Every cable and hose of a robot enters through this panel at the back of its base. The datum is the middle of four M6 threads, 434 mm apart across and 130 in height. The opening to cover is 408 wide, from 82 below the datum to 90 above; the flat face round it is 472 wide at its foot, narrows to 460 at its top, and reaches from 122 below to 113 above. The panel carries two sockets (window 108 x 35, four M4 screws on 130 x 32, flange 140 x 43), a battery holder (body 76 square, four M4 on 80 x 80), an M16 air union and an M6 earth stud. Plugs are pulled hard by hand in a dusty shop. The panel is fitted last, over cables already plugged in, so there is no reaching behind it. Quantity: 600 a year.

Since nobody can reach behind the panel, sockets and battery holder are screwed into threads in the plate itself. That sets the thickness: 4.76 mm gives an M4 screw nearly seven turns, and the plate springs back when a plug is pulled: 200 N in the middle of the 434 mm between screws, reckoned on only the 96 mm of height that a socket window leaves, bends it by 1.9 mm at 60 N/mm². It is S355, laser-cut flat, drilled and tapped in a jig and zinc-plated against rust.

At 204 x 456 mm it overlaps the opening by at least 12 all round and stays inside the casting's face.

The sockets stand upright side by side, 100 mm between centres, which leaves 57 between their flanges for a hand on the plug. The battery holder has the right end to itself, so its cells can be changed with both plugs in. Air union and earth stud share the left end, one above the other. The windows have rounded corners, and all openings but the M4 holes come from the same laser cut as the outline. Those twelve are drawn at 4 mm, the thread's full diameter, and cut to that size they would hold no screw: leave them out of the laser cut and drill them 3.3 before tapping.

The model, in CadQuery:

```python
"""Connector panel. The origin is the datum, on the plate's back face; x points up, y to the left as seen from outside, z out of the base."""

import cadquery as cq


class Bolts:
    def __init__(self, m, length, grip, spots):
        self.m, self.length, self.grip, self.spots = m, length, grip, spots


def corners(length, width):
    return [(i * length / 2, j * width / 2) for i, j in ((1, 1), (-1, 1), (-1, -1), (1, -1))]


def moved(points, u0, v0):
    return [(u0 + u, v0 + v) for u, v in points]


CLEARANCE = {4: 4.5, 5: 5.5, 6: 6.6, 8: 9, 10: 11, 12: 13.5, 16: 17.5, 20: 24}
LIGHT_PLATE = 4.76
BULKHEAD = (16, 1.5, 14)
PANEL_BOLTS = Bolts(6, 16, LIGHT_PLATE, corners(130, 434))
SOCKET_WINDOW = (108, 35)
SOCKET_BOLTS = Bolts(4, 10, 5, corners(130, 32))
SOCKET_SPOTS = [(8, 55), (8, -45)]
BATTERY, BATTERY_BOLTS, BATTERY_SPOT = (76, -30, 36), Bolts(4, 10, 5, corners(80, 80)), (8, -140)  # across, from, to
AIR_SPOT, EARTH_SPOT = (30, 125), (-35, 125)
PANEL_TAPS = [spot for at in SOCKET_SPOTS for spot in moved(SOCKET_BOLTS.spots, *at)] + moved(BATTERY_BOLTS.spots, *BATTERY_SPOT)

t = PANEL_BOLTS.grip

socket_windows = (
    cq.Workplane("XY")
    .pushPoints(SOCKET_SPOTS)
    .rect(*SOCKET_WINDOW)
    .extrude(t)
    .edges("|Z")
    .fillet(3)
)
battery_window = (
    cq.Workplane("XY")
    .center(*BATTERY_SPOT)
    .rect(BATTERY[0] + 1, BATTERY[0] + 1)
    .extrude(t)
    .edges("|Z")
    .fillet(16)
)

result = (
    cq.Workplane("XY")
    .rect(204, 456)
    .extrude(t)
    .edges("|Z")
    .fillet(6)
    .cut(socket_windows)
    .cut(battery_window)
    .faces(">Z")
    .workplane(origin=(0, 0, 0))
    .pushPoints(PANEL_BOLTS.spots + [EARTH_SPOT])
    .hole(CLEARANCE[6])
    .pushPoints([AIR_SPOT])
    .hole(BULKHEAD[0] + 0.5)
    .pushPoints(PANEL_TAPS)
    .hole(SOCKET_BOLTS.m)
)
```
